- Carries a track idler on a pool robot and sets the track's tension.
- Datum: the axis of a fixed post; height 0 at its base plate.
- Post: 10.4 mm across where it leaves a collar at height 2, tapering to 10 at 23.5. Above it, up to 27.5, are 12 spline teeth, 9.8 mm over the tips and 8.2 at the roots.
- Idler: bore 19.3 mm at height 25, tapering to 18.8 at its foot; turns at under 60 rpm, in water.
- The track bends by 67.5° round each idler. Two idlers together must take up at least 8 mm of its length.
- Peak track pull is 157 N, which puts 174 N on the idler.
- A removable cover ends at height 27.5 above the post.
- Set by hand tools at assembly and in service.
- 120,000 a year.

Taking up 4 mm at each idler needs a shift of 4 / (2 × sin 34°) = 3.6 mm. A sleeve with its journal 2 mm off the post's axis shifts the idler by up to 4 mm, so a pair takes up 9.

The spline holds it in twelve steps of 30°. It is drawn off, turned by its 22 mm hexagon and pushed back, and the cover then keeps it on with 0.3 mm of play. At peak load the spline must hold 174 N × 2 mm = 0.35 N m, about 2 MPa on its teeth.

The journal is 19 mm across at the hexagon and tapers with the idler's bore. Its bearing pressure is only 0.4 MPa, so moulded ABS will do. Three blind holes from the front thin out the thick side, which would otherwise sink as it cools.

CAD program (CadQuery, mm):

```python
"""Idler eccentric. The z axis is the post's; the base plate, height 0 in the brief, lies at z = 148."""

import math
import cadquery as cq

DRAFT = 0.7
SEAT_DRAFT = 0.6
POST_D = 10
ECCENTRIC_D = 19
THROW = 2
SPLINE_TEETH = 12
SPLINE_L = 4
FRAME_OUT = 148
POST_TOP = 175.5


def tan(degrees):
    return math.tan(math.radians(degrees))


def across_corners(flats):
    """The diameter over the corners of a hexagon."""
    return flats / math.cos(math.pi / 6)


def cored_hole(d, height, draft=0.5):
    """A round core standing on z = 0, d across at the top or, with a negative draft, at its narrow foot."""
    wide = d / 2 + height * tan(abs(draft))
    radii = (wide, d / 2) if draft > 0 else (d / 2, wide)
    return cq.Solid.makeCone(*radii, height)


ECCENTRIC_IN, ECCENTRIC_FLANGE, ECCENTRIC_OUT = FRAME_OUT + 2, POST_TOP - 2.3, POST_TOP - 0.3


def spline(play=0.0, scale=1.0):
    """The teeth on the tip of an idler's post."""
    points = []
    for k in range(2 * SPLINE_TEETH):
        radius = (POST_D / 2 - 0.1 - 0.8 * (k % 2) + play) * scale
        angle = k * math.pi / SPLINE_TEETH
        points.append((radius * math.cos(angle), radius * math.sin(angle)))
    return points


def make_idler_eccentric():
    """It is drawn off the spline, turned with a spanner and pushed back; the service cover keeps it there"""
    r, back, flange, front = ECCENTRIC_D / 2, ECCENTRIC_IN, ECCENTRIC_FLANGE, ECCENTRIC_OUT
    tip = r - (flange - back) * tan(SEAT_DRAFT)
    seat = (
        cq.Workplane("XZ", origin=(THROW, 0, 0))
        .polyline([(0, back), (tip - 0.5, back), (tip, back + 0.8), (r, flange), (0, flange)])
        .close()
        .revolve(360, (0, 0, 0), (0, 1, 0))
    )
    hexagon = (
        cq.Workplane("XY", origin=(THROW, 0, flange))
        .polygon(6, across_corners(22 + 2 * (front - flange) * tan(DRAFT)))
        .workplane(offset=front - flange)
        .polygon(6, across_corners(22))
        .loft(ruled=True)
    )

    bore = cored_hole(POST_D + 0.15, POST_TOP - SPLINE_L + 0.3 - back).translate(cq.Vector(0, 0, back))

    # all flanks lie equally far from the axis, so the draft scales the outline
    root = POST_TOP - SPLINE_L
    teeth = spline(0.1)
    (x0, y0), (x1, y1) = teeth[:2]
    flank = (x0 * y1 - x1 * y0) / math.dist(teeth[0], teeth[1])
    socket = (
        cq.Workplane("XY", origin=(0, 0, root))
        .polyline(spline(0.1, 1 + (front - root) * tan(0.5) / flank))
        .close()
        .workplane(offset=front - root)
        .polyline(teeth)
        .close()
        .loft(ruled=True)
    )

    core = cored_hole(2.2, front - back - 3, -0.5)
    holes = (
        cq.Workplane("XY", origin=(THROW / 2, 0, back + 3))
        .polarArray(7.3, -32, 64, 3)
        .eachpoint(lambda loc: core.moved(loc), useLocalCoordinates=True)
    )
    return seat.union(hexagon).cut(bore).cut(socket).cut(holes)


result = make_idler_eccentric()
```
